Two small gearmotors stand on a shelf behind a knee damper's cylinder, in the leg's open back. This part keeps rain and fingers off them. Heights are from the shelf, distances from the cylinder's axis.
- Shelf: 32 mm wide, its rear edge at 37 mm with 7 mm corners. The motors' bracket covers the middle 28 mm of its width.
- Cylinder: a flat back at 20 mm, with an M2.5 thread on the middle line, 29 mm up.
- Motors: from 20.5 to 32.5 mm behind the axis, 6 mm apart, their tops 40 mm up, with 7.6 mm encoder magnets up to 44.6.
- Three leads, two of 1.6 mm and one of 1 mm, go down behind the shelf, 6 mm to each side and in the middle.
- At full bend the thigh socket comes down over it. Stay under a plane that is 47.5 mm up at 31 mm behind the axis and falls 38 degrees to the rear.
- It comes off for service. 400 a year; no moulds.

It carries no load, so a 1.3 mm skin is enough. At 400 a year without a mould I print it in ABS, upright, with the supports on the hidden side, then sand and paint it.

The form is a rounded hump as wide as the shelf and open toward the cylinder. Its top slopes at 38 degrees, parallel to the socket's back, and is about 1 mm below the limit where it matters. The 6 mm between the motors is the only way for a screw, so a 5.8 mm boss runs forward there to the cylinder's flat. Left round, it would have only 0.1 mm to each motor, and an ABS print can be 0.2 mm out, so it could jam. Its two sides are therefore flattened to 5 mm across, from the cylinder's flat to 34 mm behind the axis: that gives 0.5 mm a side, and keeps 1 mm of wall round the screw's hole. The screw's head seats 16 mm from the flat, so an M2.5 × 20 reaches 4 mm into the thread. Its pocket is only 2.2 mm deep, so the 2.5 mm head stands about 0.3 mm proud of the skin. A 2 mm floor laps on to the shelf's rim by under 2 mm, is open round the bracket and has three notches for the leads. Silicone beds the edge and fills the notches.

CAD program (CadQuery, mm):

```python
"""Valve cover.

The shelf is at z = 56, so take 56 off z for the heights above it. x is 0 on the cylinder's axis and negative to the rear.
BODY is the cylinder, BLOCK the shelf and BRIDGE the motors' bracket.
"""

import math
import cadquery as cq

BODY_W = 32
BODY_REAR = -20
BLOCK_REAR = -37
BLOCK_TOP = 56
BLOCK_R = 7
BRIDGE_W = 28
COVER_WALL, COVER_BLEND, COVER_SCREW_Z, COVER_SCREW_SEAT = 1.3, 3, 85, 16
COVER_BOSS_W, COVER_BOSS_FLAT = 5, 14  # the screw's boss is so wide between the motors, and its flats reach so far back from the cylinder
COVER_SLOPE, COVER_SLOPE_AT = 38, (-31.5, 102)  # its top lies along the socket's back at full flexion


def contour(rear, front, right, left, n_front, n_rear, mid, count=32):
    """Evenly spaced points round a rounded section; fullness 2 is an ellipse, 6 nearly square."""
    fine = []
    for k in range(801):
        c, s = -math.cos(k * math.pi / 400), math.sin(k * math.pi / 400)
        n, reach = (n_front, front - mid) if c > 0 else (n_rear, rear - mid)
        fine.append(cq.Vector(mid + reach * abs(c) ** (2 / n), (right + left) / 2 + (left - right) / 2 * math.copysign(abs(s) ** (2 / n), s)))
    run = [0]
    for a, b in zip(fine, fine[1:]):
        run.append(run[-1] + (b - a).Length)
    out = []
    for k in range(count):
        s = run[-1] * k / count
        i = sum(r <= s for r in run) - 1
        out.append(fine[i] + (fine[i + 1] - fine[i]) * ((s - run[i]) / (run[i + 1] - run[i])))
    return out


def loop(points):
    return cq.Wire.assembleEdges([cq.Edge.makeSpline(points, periodic=True, parameters=list(range(len(points) + 1)))])


def even(rows, count):
    """Rows at even steps, on curves that pass through the given ones and never overshoot them."""
    steps = [math.hypot(b[0] - a[0], max(abs(v - u) for u, v in zip(a[1:5], b[1:5]))) for a, b in zip(rows, rows[1:])]
    rates = [[(v - u) / h for u, v in zip(a, b)] for a, b, h in zip(rows, rows[1:], steps)]
    slopes = [rates[0], *([2 * p * q / (p + q) if p * q > 0 else 0 for p, q in zip(a, b)] for a, b in zip(rates, rates[1:])), rates[-1]]
    out = []
    for i in range(count):
        s, k = i * sum(steps) / (count - 1), 0
        while k < len(steps) - 1 and s > steps[k]:
            s, k = s - steps[k], k + 1
        t, h = s / steps[k], steps[k]
        out.append([(1 + 2 * t) * (1 - t) ** 2 * a + t * (1 - t) ** 2 * h * p + t * t * (3 - 2 * t) * b + t * t * (t - 1) * h * q
                    for a, b, p, q in zip(rows[k], rows[k + 1], slopes[k], slopes[k + 1])])
    return out


def row_at(rows, z):
    fine = even(rows, 200)
    k = min(sum(r[0] <= z for r in fine), len(fine) - 1)
    t = (z - fine[k - 1][0]) / (fine[k][0] - fine[k - 1][0])
    return [a + (b - a) * t for a, b in zip(fine[k - 1], fine[k])]


def sculpted(rows, count=24):
    """A smooth solid through rows that are stacked along z."""
    return cq.Solid.makeLoft([loop([cq.Vector(p.x, p.y, r[0]) for p in contour(*r[1:])]) for r in even(rows, count)])


def within(rows, wall, bottom, top):
    """The rows of the room that a wall leaves, from one height to another."""
    out = []
    for k, r in enumerate(rows):
        a, b = rows[max(k - 1, 0)], rows[min(k + 1, len(rows) - 1)]
        out.append((r[0], *(r[i] + wall * math.hypot(1, (b[i] - a[i]) / (b[0] - a[0])) * (1 if i % 2 else -1) for i in range(1, 5)), *r[5:]))
    return [row_at(out, bottom), *(r for r in out if bottom + 3 < r[0] < top - 3), row_at(out, top)]


COVER_ROWS = [(z, rear, 0, -BODY_W / 2, BODY_W / 2, 6, fullness, BODY_REAR) for z, rear, fullness in [
    (BLOCK_TOP, BLOCK_REAR - 3, 4.2), (68, -38.8, 4), (80, -38.5, 4.3), (90, -37.8, 5.5), (97, -36, 6), (105, -34, 6)]]
COVER_FOOT, COVER_LIP = 2, 1.8  # its floor is so thick, and lies so far on the shelf
HARNESS_X, HARNESS = BLOCK_REAR - 0.8, [(-6, 1.6), (6, 1.6), (0, 1)]  # where the three leads go down; each one's place across and size


def cover_form(rows, wall):
    """The cover's hump with its blended top, less a wall."""
    slope = math.radians(COVER_SLOPE)
    top = cq.Plane(origin=(COVER_SLOPE_AT[0], 0, COVER_SLOPE_AT[1]), normal=(-math.sin(slope), 0, math.cos(slope)))
    above = cq.Workplane(top).workplane(offset=-wall).rect(200, 200).extrude(100)
    return (
        cq.Workplane(obj=sculpted(rows, 12))
        .cut(above)
        .edges("%LINE").edges(">Z")
        .fillet(3 * COVER_BLEND - wall)
        .faces().sort(lambda face: face.Area())[-1]
        .edges().filter(lambda edge: edge.BoundingBox().zmin > COVER_SCREW_Z)
        .fillet(COVER_BLEND - wall)
    )


cover = cover_form(COVER_ROWS, 0).cut(
    cover_form(within(COVER_ROWS, COVER_WALL, BLOCK_TOP + COVER_FOOT, COVER_ROWS[-1][0] - COVER_WALL), COVER_WALL)
)

# the floor is open round the motors' bracket, and notched for the leads
opening = (
    cq.Workplane("XY", origin=(BLOCK_REAR + COVER_LIP + BODY_W / 2, 0, BLOCK_TOP))
    .rect(BODY_W, BRIDGE_W + 0.6)
    .extrude(COVER_FOOT + 0.5)
    .edges("|Z")
    .fillet(BLOCK_R - COVER_LIP)
)
for y, d in HARNESS:
    opening = opening.union(
        cq.Workplane("XY", origin=(HARNESS_X + COVER_LIP, y, BLOCK_TOP))
        .slot2D(2 * COVER_LIP + d, d)
        .extrude(COVER_FOOT + 0.5)
    )
cover = cover.cut(opening)

# its screw lies between the motors
screw = cq.Workplane("YZ", origin=(BODY_REAR, 0, COVER_SCREW_Z))
cover = cover.union(screw.circle(2.9).extrude(-(BODY_REAR - COVER_ROWS[2][1] - 0.8)))
cover = cover.cut(screw.circle(1.45).extrude(25, both=True))

# flats that keep the boss clear of the motors
cover = cover.cut(
    screw.pushPoints([(hand * (COVER_BOSS_W / 2 + 1), 0) for hand in (-1, 1)])
    .rect(2, 6)
    .extrude(COVER_BOSS_FLAT, both=True)
)
cover = cover.cut(screw.workplane(offset=-COVER_SCREW_SEAT).circle(2.4).extrude(-10))
cover = cover.cut(screw.rect(60, 100).extrude(60))

result = cover
```
